A robot's cables rise through a hollow waist reducer, whose shaft spins at up to about 4900 rpm; they need a smooth lining that turns with the link above, not with the shaft. Heights count from the reducer's output face. The shaft and its pulley have a 29 mm bore from 1 to 66.5 mm below that face. Six M3 screws hold the pulley from below; their heads spin with it, reach down to 69.5 mm and come within 15 mm of the axis. A fixed cable bracket begins 78.5 mm below the face. The aluminium link above has a recess of 46 mm, 1.5 mm deep, on the face, then a 42 H7 hole up to 10.5 mm. Leave the cables as much room as possible. They twist by 170° each way. We need 120 a year.

The lining must clear a fast shaft and be kind to moving cables, so I turn it from acetal, which is slippery and cannot cut insulation. An outside diameter of 27 mm leaves 1 mm all round in the 29 mm bore. A 1.5 mm wall then gives the cables 24 mm.

The head is 42.08 mm, a 0.08 mm press in the link's hole, so the tube turns with the link. Below it a 45 mm flange, 1.4 mm thick, lies in the recess. It is trapped between link and output with 0.1 mm to spare, so the tube cannot drop out even if the press relaxes, and the flange does not hold the bolted faces apart.

The tube reaches 72 mm down and stands 3 mm above the link's hole. Its lower end is set by the pulley's spinning screw heads, which could cut a cable that bends over the lower mouth. A tube that reached only 69 mm down would pass the pulley by 2.5 mm but end 0.5 mm short of the ends of those heads. At 72 mm it ends 2.5 mm past them and still 6.5 mm clear of the cable bracket. Both mouths are chamfered 1 mm inside, where the cables bend over them.

The model, in CadQuery:

```python
"""Waist cable tube."""

import cadquery as cq

LEAD = 0.5  # lead-in chamfers
WAIST_GEAR_BORE = 29
WAIST_GEAR_RISE = 21
TUBE_FLANGE = 1.5  # of a cable tube, shut in between a hollow reducer's output and its link
WAIST_SEAT = 159.5
WAIST_OUT = WAIST_SEAT + WAIST_GEAR_RISE
WAIST_SCREW_SEAT = WAIST_OUT + 10.5


def lathe(points):
    """A section of (diameter, z), for a revolve about z."""
    return cq.Workplane("XZ").polyline([(d / 2, z) for d, z in points]).close()


def tube_section(gear_bore, head, head_long, long, nose):
    """Lines the spinning bore of a hollow reducer; its head is pressed into the link, and its flange shut in"""
    od, bore = gear_bore - 2, gear_bore - 5
    return [
        (bore + 2, head_long + nose),
        (od, head_long + nose),
        (od, head_long),
        (head - 1, head_long),
        (head + 0.08, head_long - LEAD),
        (head + 0.08, TUBE_FLANGE),
        (head + 3, TUBE_FLANGE),
        (head + 3, 0.1),
        (od, 0.1),
        (od, -long),
        (bore + 2, -long),
        (bore, 1 - long),
        (bore, head_long + nose - 1),
    ]


WAIST_TUBE = tube_section(WAIST_GEAR_BORE, 42, WAIST_SCREW_SEAT - WAIST_OUT, 72, 3)  # ends below the heads of the pulley's screws

result = lathe(WAIST_TUBE).revolve(360, (0, 0, 0), (0, 1, 0))
```
